We need the hard inner layer of a ratchet wrench's grip, between a steel tail and a soft skin. Measure x along the handle from the centre of the tool's head.

The plated tail runs from x = 139 to 196, 12.5 in diameter, with two flats 10 apart and about 18 long, centred on x = 169. In front of it is a steel collar of 16.5 diameter.

The skin is moulded on afterwards, about 2.5 thick. It must also cover a short nose from x = 139 to 142. Its outside radius is 10.4 at x = 143.5, 11.8 from 170 to 190, and it closes at 220. A hanging hole, 13 long and 7 wide, goes through it at x = 207.

The hand pulls sideways with up to 1,120 N, and also twists and tugs. Hands are oily. Quantity: 20,000 a year.

Polypropylene suits the oil and is moulded straight on to the tail. It closes round the two flats, which stop it turning or pulling off. The outside follows the grip's shape 2.5 below the surface. Walls run from 1.5 at the front sleeve to 4.3 over the flats.

Near the front a band rises to the grip's surface, between x = 141.8 and 143.5. The skin's mould shuts on it, and it keys the skin lengthwise. The band would cut the nose off from the rest of the skin, so a channel, about 4.7 wide at its mouth and 3.9 at its floor, is cut across it on the grip's underside.

Beyond the tail an eye, 10 wide and from x = 198 to 215, leaves room for skin all round the hanging hole. Its walls lean 1 degree for release. The core is gated on a 3 mm pad at x = 175, which ends 1.4 below the finished surface and so stays hidden.

CAD program (OpenSCAD, mm):

```openscad
// Grip core.

$fn = 96;
eps = 0.01;

ROOT_FILLET = 0.5;  // at the root of the steel tail, where it meets the collar
THICK = 13;
GRIP_X = 139;
TAIL_D = 12.5;
TAIL_END = 196;
FLAT_T = 10;  // two flats key the grip against twist and pull
FLAT_X = 169;
FLAT_L = 18;
GRIP_END = 220;
BAND_X = 141.8;
BAND_R = 10.2;
GRIP = [[143.5, 10.4], [155, 11.3], [170, 11.8], [190, 11.8], [203, 11.3], [212, 9.2], [218, 4.9], [GRIP_END, 0]];  // x, radius
HANG_X = 207;
SKIN = 2.5;
SLEEVE_D = 15.5;
CORE_TIP = [[211, 6.9], [214, 5.3], [216, 3.4], [GRIP_END - SKIN, 0]];
WINDOW = [[TAIL_END + 2, 5], [210, 5], [215, 2]];  // half of the core's eye
PAD_X = 175;  // the core is gated on a pad under the skin
PAD_D = 3;
CHANNEL_W = 5;  // lets the skin flow past the core's band, underneath

// Turns a profile of [x, radius] points about the x axis.
module turned(profile) {
    rotate([0, 90, 0])
        rotate_extrude()
            polygon([for (p = profile) [p[1], p[0]]]);
}

module tail_flat() {
    low = FLAT_T / 2;
    high = FLAT_T / 2 + 3;
    wide = (FLAT_L + 10) / 2;
    narrow = wide - 3 / tan(30);
    rotate([90, 0, 0])
        linear_extrude(2 * TAIL_D, center = true)
            polygon([[FLAT_X - narrow, low], [FLAT_X + narrow, low], [FLAT_X + wide, high], [FLAT_X - wide, high]]);
}

module tail() {
    root_r = TAIL_D / 2 + ROOT_FILLET;
    difference() {
        turned([
            [GRIP_X - eps, root_r],
            [GRIP_X - eps, 0],
            [TAIL_END, 0],
            [TAIL_END, TAIL_D / 2 - 1],
            [TAIL_END - 1, TAIL_D / 2],
            for (a = [270 : -5.625 : 180])
                [GRIP_X + ROOT_FILLET + ROOT_FILLET * cos(a), root_r + ROOT_FILLET * sin(a)]
        ]);
        tail_flat();
        mirror([0, 0, 1]) tail_flat();
    }
}

module eye(grow = 0) {
    offset(r = SKIN + grow)
        offset(delta = -SKIN)
            polygon([
                for (i = [len(WINDOW) - 1 : -1 : 0]) WINDOW[i],
                for (p = WINDOW) [p[0], -p[1]]
            ]);
}

// Half of the eye's cutter, which widens by 1 degree away from the middle.
module window() {
    hull() {
        translate([0, 0, -eps]) linear_extrude(eps) eye();
        translate([0, 0, THICK - eps]) linear_extrude(eps) eye(THICK * tan(1));
    }
}

// The hard core. Its band keys the skin and shuts the second mould; its eye goes round the hanging hole.
module core_body() {
    under = concat([for (p = GRIP) if (p[0] < HANG_X) [p[0] + 0.4, p[1] - SKIN]], CORE_TIP);
    top = -under[0][1] - 0.1;
    narrow = CHANNEL_W / 2 - 3 / tan(80);

    difference() {
        union() {
            turned(concat(
                [[GRIP_X, 0], [GRIP_X, SLEEVE_D / 2], [BAND_X - 0.4, SLEEVE_D / 2], [BAND_X, BAND_R], GRIP[0]],
                under
            ));
            // pad
            translate([PAD_X, 0, 0])
                rotate([90, 0, 0])
                    cylinder(h = GRIP[0][1], d = PAD_D);
        }

        window();
        mirror([0, 0, 1]) window();

        // channel
        translate([BAND_X - 1, 0, 0])
            rotate([90, 0, 90])
                linear_extrude(under[0][0] - BAND_X + 1.2)
                    polygon([[-CHANNEL_W / 2, top - 3], [CHANNEL_W / 2, top - 3], [narrow, top], [-narrow, top]]);
    }
}

difference() {
    core_body();
    tail();
}
```
